- Task: lead outside air across a drone's tail to cool its 15 W computer, and keep the rain that comes with it off the boards.
- Datum: the middle of the heat sink's upper face; x runs across the tail.
- The sink is 50 mm long in x and 58 mm wide. Eight fins run along x, 1 mm thick, 5.2 mm apart and 22 mm high.
- M3 screws pass the sink at x ±19 and y ±25.5 mm.
- The tail's side walls stand about 60 mm either side and lean inward by 0.5°. Each has louvres over an area 37.4 mm wide and 41.8 mm high, centred 22 mm up. Soft seals, 3 mm thick, go between.
- Fan: 40 × 40 × 10 mm, bore 37.4 mm, holes 32 mm apart, with 2.9 × 16 mm thread-forming screws. Its lead must get out.
- Keep it light. 200 a year.

A closed channel from louvre to louvre keeps water and boards apart, so the duct is a square tube, 44 mm outside and 116 mm long, with a 0.8 mm wall. Flanges of 50 mm at its ends lean as the tail's walls do and press evenly on the seals.

The fan sits inside, near one end, on a web 1.2 mm thick. Four bosses, 8 mm long, give its screws enough thread without a thick wall.

Air would pass over the fins if it could. An upright partition and a baffle, 1 mm over their tips, force it between them. The fins enter through an opening in the floor, and a 3 mm foot along each side of it takes two of the four sink screws. Sealant beds the duct on the sink, but not at the fins' ends: there the opening reaches 0.2 mm past the sink and leaves a slit 38 mm long, through which rain would drip toward the boards. So before the duct goes on, a 3 mm bead of sealant is laid along both ends of the sink, on the computer's top. The duct's floor stops 2 mm above that top and squeezes the bead into these slits. The fan's lead leaves by a 4 mm hole, to be potted.

These inner walls would trap a mould's core. Powder printing in PA12 makes them in one light piece.

CAD program (CadQuery, mm):

```python
"""Air duct."""

from math import radians, tan
import cadquery as cq

BODY_W = 124
DRAFT = 0.5  # the shells' walls lean inward by this angle
SINK, SINK_FINS, FIN_T, FIN_H, FIN_PITCH = (50, 58, 2), 8, 1, 22, 5.2
SINK_HOLES = [(x, y) for x in (-19, 19) for y in (-25.5, 25.5)]
DUCT_L = 116
DUCT_W = 44
DUCT_WALL = 0.8
DUCT_FLANGE = 50
FAN_X = -43
FAN_P = 32
FAN_BORE = 37.4
FAN_SEAT_T, FAN_BOSS_D, FAN_BOSS_L = 1.2, 6, 8
CLEAR = {2: 2.4, 2.5: 2.9, 3: 3.4, 4: 4.5, 5: 5.5}
UP = (True, True, False)
SIDES = (-1, 1)


def lean(height):
    """How far a moulded wall leans over that height."""
    return height * tan(radians(DRAFT))


FAN_HOLES = [(a * FAN_P / 2, b * FAN_P / 2) for a in SIDES for b in SIDES]
DUCT_END = cq.Plane(origin=(DUCT_L / 2, 0, DUCT_W / 2), xDir=(0, 1, 0), normal=(1, 0, lean(1)))  # it leans as the tail's walls do


def make_air_duct():
    """Keeps rain off the boards: air crosses the tail from louvre to louvre, through fan and fins. It is bedded on the heat sink in sealant."""
    bore = DUCT_W - 2 * DUCT_WALL
    flange = cq.Workplane(DUCT_END).rect(DUCT_FLANGE, DUCT_FLANGE).extrude(-1.2)
    duct = (
        cq.Workplane("XY")
        .box(DUCT_L - 1, DUCT_W, DUCT_W, centered=UP)
        .union(cq.Workplane("XY").box(SINK[0], SINK[1], 3, centered=UP))
        .union(flange)
        .union(flange.rotate((0, 0, 0), (0, 0, 1), 180))
        .cut(cq.Workplane("XY", origin=(0, 0, DUCT_W / 2)).box(BODY_W, bore, bore))
    )

    fan_seat = cq.Workplane("YZ", origin=(FAN_X, 0, DUCT_W / 2))  # on the duct
    duct = (
        duct.union(fan_seat.rect(bore + 1, bore + 1).extrude(FAN_SEAT_T))
        .union(fan_seat.pushPoints(FAN_HOLES).circle(FAN_BOSS_D / 2).extrude(FAN_BOSS_L))
    )

    # baffle over the fins
    baffle = cq.Workplane("XY", origin=(0, 0, FIN_H + 1)).box(SINK[0] - 4, bore + 1, DUCT_WALL, centered=UP)
    upright = cq.Workplane("XY", origin=(2 - SINK[0] / 2, 0, FIN_H + 1)).box(
        DUCT_WALL, bore + 1, DUCT_W - FIN_H - 1, centered=(False, True, False)
    )
    duct = duct.union(baffle).union(upright)

    duct = (
        duct.cut(fan_seat.circle(FAN_BORE / 2).extrude(FAN_SEAT_T))
        .cut(fan_seat.pushPoints(FAN_HOLES).circle(2.3 / 2).extrude(FAN_BOSS_L))
    )

    # a bead of sealant along each end of the sink fills the slit there
    slit = cq.Workplane("XY").box(
        SINK[0] + 0.4, FIN_PITCH * (SINK_FINS - 1) + FIN_T + 0.6, DUCT_WALL, centered=UP
    )
    sink_holes = cq.Workplane("XY").pushPoints(SINK_HOLES).circle(CLEAR[3] / 2).extrude(3)
    lead_hole = cq.Workplane("XY").center(FAN_X - 2, 0).circle(4 / 2).extrude(DUCT_WALL)  # the fan's lead is potted in here
    return duct.cut(slit).cut(sink_holes).cut(lead_hole)


result = make_air_duct()
```
